One of the two pivots on which a camera tilts is also the core of its friction brake. From the yoke's cheek outward come a 1.5 mm disc, a 4 mm bracket with a bush of 10 mm bore and a 1 mm flange, then two washers of 2.5 mm with disc springs of 2.1 mm between them, a plain washer of 1.6 mm and an M6 lock nut 7 mm high. The washers mustn't turn with the bracket, the springs pull with 585 N, and 1.5 mm of wear has to be taken up. Inward, the cheek has an M6 thread 8 mm long, and a loose sleeve behind it wants another 4 mm of support. A 150 N pull on the handle against the tilt stop puts up to 1.4 kN across the bracket, if only this side's stop bears; 150 a year.

The bracket's middle is 3.5 mm from the cheek, so 1.4 kN bends the stud with 4.9 N m. At the thread's 4.6 mm undercut that is 510 MPa, and the springs add 35. Soft stainless would yield, so I turn it from 420 bar that comes tempered to 800 MPa. The inner M6 thread is 12 mm long: 8 for the cheek and 4 for the sleeve. The 9.95 mm shank ends at 12.1 mm, which is 1.5 mm below the plain washer; that lets the outer washers and the nut follow the wear. The outer thread stands 1.5 mm out of the nut, so that the locking ring grips on full thread. Two milled flats, 8 mm apart, start inside the bush, 4.5 mm from the cheek. They key the washers, so the moving bracket can't work the nut loose, and they take the spanner that seats the stud. The inner washer sits at 6.5 mm, so they give it 2 mm of travel. If they started only at the bush's flange, 5.5 mm from the cheek, that washer would land on the round shank after 1 mm of wear, 0.5 mm short of the need; the springs would no longer press the bracket on the disc, and the camera could sink. The bush keeps 3 mm of round shank, on which 1.4 kN presses with 47 MPa.

The part in build123d (millimetres):

```python
"""Tilt brake stud."""

from collections import namedtuple
from build123d import *

Z = (0, 0, 1)
SIDES = (-1, 1)
ON_BASE = (Align.CENTER, Align.CENTER, Align.MIN)
PITCH = {3: 0.5, 4: 0.7, 6: 1, 8: 1.25, 10: 1.5, 12: 1.75}
RUN_FIT = 0.05
Bush = namedtuple("Bush", "bore outside length flange flange_t")
BUSH_10 = Bush(10, 12, 5, 18, 1)
DISC_T = 1.5
Springs = namedtuple("Springs", "outside t fitted count")  # DIN 2093 disc springs in series
Pivot = namedtuple("Pivot", "d cheek stack head head_t thread thread_l springs support cap")
BRACKET_T, SUPPORT_T = 4, 1.2
TILT_SPRINGS = Springs(20, 1.1, 1.2, 2)
TILT_PIVOT = Pivot(10, DISC_T + BRACKET_T, BUSH_10.flange_t + SUPPORT_T + TILT_SPRINGS.count * TILT_SPRINGS.fitted, 22, 3.5, 6, 12, TILT_SPRINGS, 16, 32)  # shared with plain pivots; this stud takes only d, cheek, thread and thread_l from it
Brake = namedtuple("Brake", "pivot flange_t flats springs washer nut")
TILT_BRAKE = Brake(TILT_PIVOT, BUSH_10.flange_t, 8, Springs(20, 0.8, 1.05, 2), (6.4, 12), (10, 7))  # 585 N hold 2.3 N m, over twice what the balance spring leaves of the camera's moment
KEYED_T = 2.5
TAKE_UP = 1.5
WASHER_T = 1.6


def drill(bores):
    for d, depth in sorted({(b.d, b.depth) for b in bores} | {(b.tap, b.thread) for b in bores if b.tap}):
        with Locations([seat(b.at, b.along) for b in bores if (d, depth) in ((b.d, b.depth), (b.tap, b.thread))]):
            Cylinder(d / 2, depth, align=ON_BASE, mode=Mode.SUBTRACT)


def seat(at, out=Z):
    return Location(Plane(at, z_dir=out))


def block(x, y, z, mode=Mode.ADD):
    with Locations((min(x), min(y), min(z))):
        Box(abs(x[1] - x[0]), abs(y[1] - y[0]), abs(z[1] - z[0]), align=Align.MIN, mode=mode)


def turned(profile, bores=()):
    """A round piece about z, from the corners (radius, z) of its half section."""
    with BuildPart() as part:
        with BuildSketch(Plane.XZ):
            Polygon(*profile, align=None)
        revolve(axis=Axis.Z)
        drill(bores)
    return part.part


def pivot_seat(p):
    """Size and pitch of a pivot's thread, the height of its shoulder, and the diameter and width of its undercut."""
    return p.thread, PITCH[p.thread], 0, p.thread - 1.4 * PITCH[p.thread], 2


def pivot_foot(p):
    """The corners of the thread that goes into the yoke, up to the shank; z = 0 is the shoulder, which bears on the yoke's cheek."""
    d, pitch, _, relief, width = pivot_seat(p)
    r, shank = d / 2, (p.d - RUN_FIT) / 2
    return [(0, -p.thread_l), (r - pitch, -p.thread_l), (r, pitch - p.thread_l), (r, -width), (relief / 2, -width), (relief / 2, 0), (shank - 0.3, 0), (shank, 0.3)]


Stack = namedtuple("Stack", "inner springs outer shoulder washer nut end")


def stack(b):
    """How far from the yoke's cheek each piece of a brake begins; inner and outer are its keyed washers, shoulder and end are the stud's own."""
    inner = b.pivot.cheek + b.flange_t
    outer = inner + KEYED_T + b.springs.count * b.springs.fitted
    washer = outer + KEYED_T
    return Stack(inner, inner + KEYED_T, outer, washer - TAKE_UP, washer, washer + WASHER_T, washer + WASHER_T + b.nut[1] + TAKE_UP)


def brake_seat(b):
    """The same five values for the thread of a brake's nut."""
    d, pitch, _, relief, width = pivot_seat(b.pivot)
    return d, pitch, stack(b).shoulder, relief, width


b = TILT_BRAKE

d, pitch, shoulder, relief, width = brake_seat(b)
r, shank, end = d / 2, (b.pivot.d - RUN_FIT) / 2, stack(b).end
flats_from = stack(b).inner - TAKE_UP - 0.5  # the inner washer follows all the wear, with 0.5 to spare
with BuildPart() as part:
    add(turned([*pivot_foot(b.pivot), (shank, shoulder), (relief / 2, shoulder), (relief / 2, shoulder + width), (r, shoulder + width), (r, end - pitch), (r - pitch, end), (0, end)]))
    for s in SIDES:
        block((s * b.flats / 2, s * b.pivot.d), (-b.pivot.d, b.pivot.d), (flats_from, end), Mode.SUBTRACT)

result = part.part
```
